An image intensifier slides on a box-shaped carrier at the end of a ceiling-hung arc. This part is one of the box's two side walls, the one where a hose leaves.

Datum: the point where the beams cross; x along the beam, y toward the carrier.
- Arc's end flange, 15 thick, leaning 11°: outer face from (1256, 244) to (1355, 263). The wall is joined to its edge.
- Slide bed: 590 to 1168 in x, 193 to 205 in y, held by M6 screws at x 660, 870 and 1080, y 199.
- The intensifier's hood passes below y 163.
- Hose: 36, in a grommet for a 42 hole, at (1130, 310).
- A removable hatch on the box's top at y 355 takes M4 screws at x 1230 and 1295.
- Load: about 40 kg, centred as far out as x 477, shared by two walls.
- 60 a year.

The wall works as a cantilever from the flange. Its share is 20 kg x 9.81 x 0.83 m = 163 N m. Where it meets the flange it is 111 deep and 8 thick, which gives 10 MPa, so strength is ample: even beside a weld, 6061-T6 yields only at about 100 MPa. Taken as 111 deep over the whole 0.83 m, the wall would bend 196 N x 830³ / (3 x 69,000 x 911,000) = 0.6 mm. Most of it is 187 deep, so stiffness is ample too. Eight millimetres also leaves metal round an M4 thread in the edge.

I laser-cut it from aluminium 6061-T6 plate, which welds to the flange and the bent skins. The outline runs from x 560 to 1355. Its lower edge, at y 168, hides the slide and clears the hood by 5. The upper edge is level at 355, and the nose slopes down to 275.

Three 6.6 holes take the bed's screws, so the bed comes out as a unit. The 42 hole leaves 24 of metal above it. Two M4 threads in the top edge hold the hatch.

CAD program (build123d, mm):

```python
"""Lateral carrier hose side."""

import math
from collections import namedtuple
from build123d import *

PX = (1, 0, 0)
PY = (0, 1, 0)
UP = (0, 0, 1)
SIDES = (1, -1)
PITCH = {3: 0.5, 4: 0.7, 5: 0.8, 6: 1, 8: 1.25, 10: 1.5, 12: 1.75, 16: 2}
CLEARANCE = {3: 3.4, 3.5: 3.9, 4: 4.5, 5: 5.5, 6: 6.6, 8: 9, 10: 11, 12: 13.5}
PLATE = 20
ARC_HALF = 90
ARC_BACK = 45
ARC_CROWN = -55
FLANGE = 15
TUBE_AXIS = 780
TUBE_FOOT = 135
HORN_LEAN = math.degrees(math.asin((TUBE_FOOT + PLATE) / TUBE_AXIS))
Arc = namedtuple("Arc", "radius start end holder rollers backs")
FRONTAL = Arc(980, 24, 180 - HORN_LEAN, 190, (-12, -7, 7, 12), (-12, -7, 7, 12))
LATERAL = Arc(1335, -11, 135.5, 90, (-9, -5, 5, 9), (-9, 9))
LATERAL_NEAREST = 190
BLOCK_AT = 530
BED_FACE = 193
BED_THICK = 12
CARRIER_EDGE, CARRIER_WALL = 168, 8
CARRIER_INSIDE = ARC_HALF - CARRIER_WALL
HOSE_D = 70
SOCKET_LIP = 5
CUT, ON_BASE, HANGING = Mode.SUBTRACT, (Align.CENTER, Align.CENTER, Align.MIN), (Align.CENTER, Align.CENTER, Align.MAX)
Bolts = namedtuple("Bolts", "kind d length places")  # places: the faces under the heads, z out of the work


def polar(radius, angle):
    return radius * math.cos(math.radians(angle)), radius * math.sin(math.radians(angle))


def grid(length, width, x=0, y=0):
    return [(x + i * length / 2, y + j * width / 2) for i, j in ((-1, -1), (1, -1), (1, 1), (-1, 1))]


def facing(way, points):
    return [Plane(p, z_dir=way).location for p in points]


def level(z, points, way=UP):
    return facing(way, [(x, y, z) for x, y in points])


def moved(bolts, *frames):
    return bolts._replace(places=[frame * p for frame in frames for p in bolts.places])


def corners(points):
    """Each corner of a closed outline, with the ways to its two neighbours and its radius."""
    flat = [Vector(*p[:2]) for p in points]
    return [(p, (flat[k - 1] - p).normalized(), (flat[(k + 1) % len(flat)] - p).normalized(), sum(points[k][2:])) for k, p in enumerate(flat)]


def outline(points):
    """A face through (x, y) corners; a third number rounds that corner."""
    ends, edges = [], []
    for p, back, on, radius in corners(points):
        half = math.radians(back.get_angle(on)) / 2
        ends.append((p + back * (radius / math.tan(half)), p + on * (radius / math.tan(half))))
        if radius:
            edges.append(Edge.make_three_point_arc(ends[-1][0], p + (back + on).normalized() * (radius / math.sin(half) - radius), ends[-1][1]))
    edges += [Edge.make_line(ends[k - 1][1], ends[k][0]) for k in range(len(ends)) if (ends[k - 1][1] - ends[k][0]).length > 1e-6]
    face = Face(Wire(edges))
    return face if face.normal_at().Z > 0 else -face


def prism(points, start, end, along="z", mode=Mode.ADD):
    """Extrudes an outline: (x, y) along z, (y, z) along x, or (x, z) along y."""
    plane, way = {"z": (Plane.XY.offset(start), UP), "x": (Plane.YZ.offset(start), PX), "y": (Plane.XZ.offset(-start), PY)}[along]
    extrude(plane * outline(points), end - start, dir=way, mode=mode)


def rod(d, start, end, mode=Mode.ADD):
    way = Vector(end) - Vector(start)
    with Locations(*facing(way, [start])):
        Cylinder(d / 2, way.length, align=ON_BASE, mode=mode)


def disc(d, z0, z1, at=(0, 0), mode=Mode.ADD):
    rod(d, (*at, z0), (*at, z1), mode)


def bore(places, d, depth):
    with Locations(*places):
        Cylinder(d / 2, depth, align=HANGING, mode=CUT)


def clear(*sets):
    """Clearance holes."""
    for bolts in sets:
        bore([p * Pos(0, 0, 0.5) for p in bolts.places], CLEARANCE[bolts.d], bolts.length + 0.5)


def tap(*sets):
    """Threads two pitches past the screws' tips, drilled three pitches further; pilot holes for tapping screws."""
    for bolts in sets:
        if bolts.kind == "Tapping screw":
            bore(bolts.places, 0.8 * bolts.d, bolts.length + 2)
            continue
        pitch = PITCH[bolts.d]
        core, thread = round(bolts.d - pitch + 0.01, 1) / 2, bolts.length + 2 * pitch
        section = [(0, 0), (0, -thread - 3 * pitch - 0.6 * core), (core, -thread - 3 * pitch), (core, -thread), (bolts.d / 2, -thread), (bolts.d / 2, 0)]
        with Locations(*bolts.places):
            add(Solid.revolve(Plane.XZ * outline(section), 360, Axis.Z), mode=CUT)


def socket_bolts(hose):
    return Bolts("Button screw", 5, 16, level(6, grid(hose - 2, hose - 2)[::2]))


GROMMET = 6


def socket_seat(place, depth, hose=HOSE_D, holes=clear):
    bore([place], hose - 2 * SOCKET_LIP, depth)
    holes(moved(socket_bolts(hose), place))


def flange_corner(arc, outward, off=0):
    """A corner of the carrier's flange."""
    angle = abs(arc.start)
    (x, y), (dx, dy) = polar(arc.radius + outward, angle), polar(off, angle + (-90 if arc is FRONTAL else 90))
    return x + dx, y + dy


LATERAL_NOSE = [flange_corner(LATERAL, ARC_BACK, FLANGE), (1310, 355), (645, 355), (560, 275), (560, CARRIER_EDGE)]
LATERAL_TAIL = [(1170, CARRIER_EDGE), (1225, CARRIER_EDGE), flange_corner(LATERAL, ARC_CROWN - 1)]
LATERAL_LOOP = (1130, 310)
LOOP_D = 36


def bed_bolts(side):
    return Bolts("Button screw", 6, 20, level(side * ARC_HALF, [(x, BED_FACE + BED_THICK / 2) for x in (-60, 150, 360)], (0, 0, side)))


LATERAL_CARRIER = [*LATERAL_TAIL[1:], flange_corner(LATERAL, ARC_BACK), *LATERAL_NOSE]
HATCH_BOLTS = Bolts("Button screw", 4, 10, facing(PY, [(x, 357, side * (ARC_HALF - 4)) for x in (1230, 1295) for side in SIDES]))
shape = LATERAL_CARRIER
nearest = LATERAL_NEAREST
side = -1
loop = LATERAL_LOOP
inlet = None

with BuildPart() as plate:
    prism(shape, *sorted((side * CARRIER_INSIDE, side * ARC_HALF)))
    if shape is LATERAL_CARRIER:
        tap(HATCH_BOLTS)
    clear(moved(bed_bolts(side), Pos(nearest + BLOCK_AT, 0, 0)))
    if loop:
        disc(LOOP_D + GROMMET, -ARC_HALF, ARC_HALF, loop, CUT)
    if inlet:
        socket_seat(inlet, CARRIER_WALL, holes=tap)

result = plate.part
```
